We need a lid for the open underside of a drone's hollow arm. It is bonded on and must make the channel a closed box, stiff under 25 N of lift at x = 290. Datum is the arm's root, x outward along the arm, which climbs by 8 degrees, z up and square to x.

The arm's rim rises straight from z = -11.9 at the root to -0.5 at x = 258, then runs parallel to x. Its outside width there is 43 mm at x = -6, 40 at 35, 33 at 70, 27 at 105, 23 at 140, 21 from 175 to 210, 26 at 245 and 41 at 280; from 255 to 264 a shoulder widens it to 33. A round pod, 56 mm across, is centred at x = 290 and has its own lid.

The arm offers pilots for 2.2 mm tapping screws at (106, 0) and (246, ±9.3). A flat hanger, 16 mm wide and parallel to x, bears on the lid from x = 0 to 25 at z = -13.6; its two M3 screws pass at x = 5.5 and 13. Wires fill the channel. 6,000 a year, dry outdoor use.

Bonded along both rims, the lid works with the arm in bending and twist, so I mould it in the same class of stiff plastic as such an arm needs, PA6-GF30. It is 1.5 mm thick and continues the arm's drafted flanks, so the seam lies flush, except from x = 255 to 264, where the arm's shoulder overhangs the lid by up to 1.8 mm a side. Its inner face stays at the rim and takes no room from the wires.

The lid slopes against x and the hanger does not. A pad, 28 x 18 mm, fills the wedge between them and gives the hanger a flat seat at z = -13.6. The three tapping screws have the same trouble on a smaller scale, so each gets a 6 mm boss with a face parallel to x, 0.4 mm below the skin. They hold the lid while the adhesive cures, but its root end reaches 107 mm past the nearest of them and needs a clamp until then.

At the outer end a round cut of 56.6 mm leaves 0.3 mm to the pod's own lid, which can then come off alone.

The model, in build123d:

```python
"""Arm cover."""

import math
from functools import cache
from build123d import *

def polar(radius, angle, about=(0, 0)):
    return about[0] + radius * math.cos(math.radians(angle)), about[1] + radius * math.sin(math.radians(angle))


def tan(angle):
    return math.tan(math.radians(angle))


def four(x, y):
    return [(x, y), (-x, y), (-x, -y), (x, -y)]


DRAFT = 1
CLEAR = {2: 2.2, 2.2: 2.5, 2.5: 2.8, 2.9: 3.2, 3: 3.4}
SOCKET_H = 24
RISE = 8
COVER_T = 1.5
ARM_ROWS = [(-6, 43, 14), (35, 40, 9), (70, 33, 5), (105, 27, 4), (140, 23, 4.7), (175, 21, 6), (210, 21, 7.5), (245, 26, 8.7), (280, 41, 9)]  # x, width, top
POD_X = 290
POD_D = 56
POD_RIM = -0.5
RIM_KNEE = 258  # the rim climbs to here and then lies level with the pod's
COVER_START, COVER_SCREWS, HANGER_SCREWS, HANGER_PAD = -1, [(106, 0), (246, 9.3), (246, -9.3)], (5.5, 13), -13.6
HANGER_W = 16
UP = (Align.CENTER, Align.CENTER, Align.MIN)
LEVEL = Rot(0, RISE, 0)  # the drone's level axes, as the climbing arm sees them


def outline(points, plane=Plane.XY, radius=0):
    with BuildSketch(plane) as sketch:
        Polygon(*points, align=None)
        if radius:
            fillet(sketch.vertices(), radius)
    return sketch.sketch


def slab(length, width, radius=0, at=(0, 0), plane=Plane.XY):
    return outline([(at[0] + x, at[1] + y) for x, y in four(length / 2, width / 2)], plane, radius)


def at_height(z):
    return Plane.XY.offset(z)


def boss(d, start, end, places=((0, 0),), plane=Plane.XY, draft=0, mode=Mode.ADD):
    """Round bosses square to the plane, d across at start and narrowing by the draft toward end."""
    length = abs(end - start)
    with Locations(*[plane.location * Pos(x, y, start) * Rot(0 if end > start else 180, 0, 0) for x, y in places]):
        if draft:
            Cone(d / 2, d / 2 - length * tan(draft), length, align=UP, mode=mode)
        else:
            Cylinder(d / 2, length, align=UP, mode=mode)


def hole(d, start, end, places=((0, 0),), plane=Plane.XY, draft=0, lead_in=0):
    boss(d, start, end, places, plane, draft, Mode.SUBTRACT)
    if lead_in:
        boss(d + 2 * lead_in, start, start + math.copysign(2 * lead_in, end - start), places, plane, 45, Mode.SUBTRACT)


RIM_ROOT = (LEVEL * Pos(0, 0, -SOCKET_H / 2)).position


def rim(x):
    """The height of the arm's open underside."""
    return RIM_ROOT.Z + (POD_RIM - RIM_ROOT.Z) * min((x - RIM_ROOT.X) / (RIM_KNEE - RIM_ROOT.X), 1)


def under_rim(drop=0):
    """All that lies under the arm's rim, which is its parting."""
    root = (RIM_ROOT.X, RIM_ROOT.Z - drop)
    back = polar(100, 180 - RISE - DRAFT, root)
    with BuildPart() as room:
        extrude(outline([(back[0], -80), (400, -80), (400, POD_RIM - drop), (RIM_KNEE, POD_RIM - drop), root, back], Plane.XZ), 100, both=True)
    return room.part


def channel_section(plane, width, low, top, radius=0):
    """A drafted section that is width across at the height low, and runs on far below it."""
    half = lambda z: width / 2 - (z - low) * tan(1.5 * DRAFT)
    with BuildSketch(plane) as sketch:
        Polygon((-half(-20), -20), (half(-20), -20), (half(top), top), (-half(top), top), align=None)
        if radius:
            fillet(sketch.vertices().group_by(Axis.Y)[-1], radius)
    return sketch.sketch


@cache
def arm_beam(inset):
    with BuildPart() as beam:
        loft([channel_section(Plane.YZ.offset(x), width - 2 * inset, rim(x), top - inset, 3.5 - inset) for x, width, top in ARM_ROWS])
        split(bisect_by=Plane(LEVEL * Plane.YZ.offset(inset).location))
    return beam.part


def cover_seat(x):
    return rim(x) - COVER_T - 0.4


with BuildPart() as cover:
    add(arm_beam(0))
    add(under_rim(), mode=Mode.INTERSECT)
    add(under_rim(COVER_T), mode=Mode.SUBTRACT)
    split(bisect_by=Plane.YZ.offset(COVER_START))
    hole(POD_D + 0.6, -20, 20, [(POD_X, 0)])
    extrude(slab(28, HANGER_W + 2, 2, (14, 0), at_height(HANGER_PAD)), 1.7)
    hole(CLEAR[3], -20, 0, [(x, 0) for x in HANGER_SCREWS])
    for x, y in COVER_SCREWS:
        boss(6, cover_seat(x), cover_seat(x) + 1, [(x, y)])
        hole(CLEAR[2.2], -20, 5, [(x, y)])

result = cover.part
```
